Operators bolt their fixtures to a sliding table, which carries them under an automatic screwdriver. Sizes are from the table's middle.
- Fixtures: up to 5 kg with the work, on a 180 x 180 mm foot, held by M4 screws on a 20 mm grid. Some have notches in their side edges for 5 mm dowels set 180 mm apart across and 150 mm front to back.
- The fixture's foot must lie flat, with nothing standing above the top face.
- Support: two bars 10 mm wide, centred at x ±55, running from 38 mm ahead of the middle to the rear edge. The bars take threads.
- It must also be possible to mount the table 30 mm further right on the same bars.
- Worst load: 340 N straight down on a corner, if the head is driven into work that stands there.
- Fixtures are changed often, with hand tools.
- Quantity: 300 a year.

The table is a 200 x 200 x 8 mm plate of 6061-T6, which leaves a 10 mm border round the fixture's foot. It has 81 M4 threads, nine rows of nine, and four reamed 5 mm dowel holes.

The 8 mm thickness gives each M4 thread two diameters of length. It also takes a counterbore 5.2 mm deep, which sinks the 5 mm heads of the M5 mounting screws and leaves 2.8 mm under them.

With 340 N on a corner, a 45° section at distance d is 2d long, so the stress is 6 x 340 x d/(2d x 8²) ≈ 16 N/mm². The holes and the bars' ends raise this locally, but 6061-T6 yields at about 240.

The mounting screws are on 110 x 60 mm, which puts them between the grid's rows with 4.2 mm of metal to the nearest thread. A second set of holes, 30 mm to the left, moves the table 30 mm to the right.

Grid, dowel holes and counterbores are machined in one holding, so they agree with each other. The plate is anodised black.

The model, in CadQuery:

```python
"""Table."""

import cadquery as cq

SIDES = (-1, 1)
TABLE_W, TABLE_T, TABLE_GRID, TABLE_ROWS = 200, 8, 20, 9
TABLE_BOLTS, TABLE_SHIFT, TABLE_DOWELS = (110, 60), -30, (180, 150)  # a second set of bolt holes sets the table to one side
DOWEL_D = 5
CLEARANCE = {2.5: 2.9, 3: 3.4, 4: 4.5, 5: 5.5, 6: 6.6, 8: 9}
COUNTERBORE = {2.5: 5, 3: 6, 4: 8, 5: 10, 6: 11, 8: 15}


def grid(dx, dy, x=0, y=0):
    return [(x + a * dx / 2, y + b * dy / 2) for a in SIDES for b in SIDES]


TABLE_SINK = 5.2  # depth of the counterbore

table = (
    cq.Workplane("XY")
    .rect(TABLE_W, TABLE_W)
    .extrude(-TABLE_T)
    .edges("|Z")
    .fillet(3)
    .rarray(TABLE_GRID, TABLE_GRID, TABLE_ROWS, TABLE_ROWS)
    .hole(4)  # M4, for the fixture
    .pushPoints(grid(*TABLE_DOWELS))
    .hole(DOWEL_D)  # H7, for its dowels
    .pushPoints(grid(*TABLE_BOLTS) + grid(*TABLE_BOLTS, x=TABLE_SHIFT))
    .cboreHole(CLEARANCE[5], COUNTERBORE[5], TABLE_SINK)
)

result = table
```
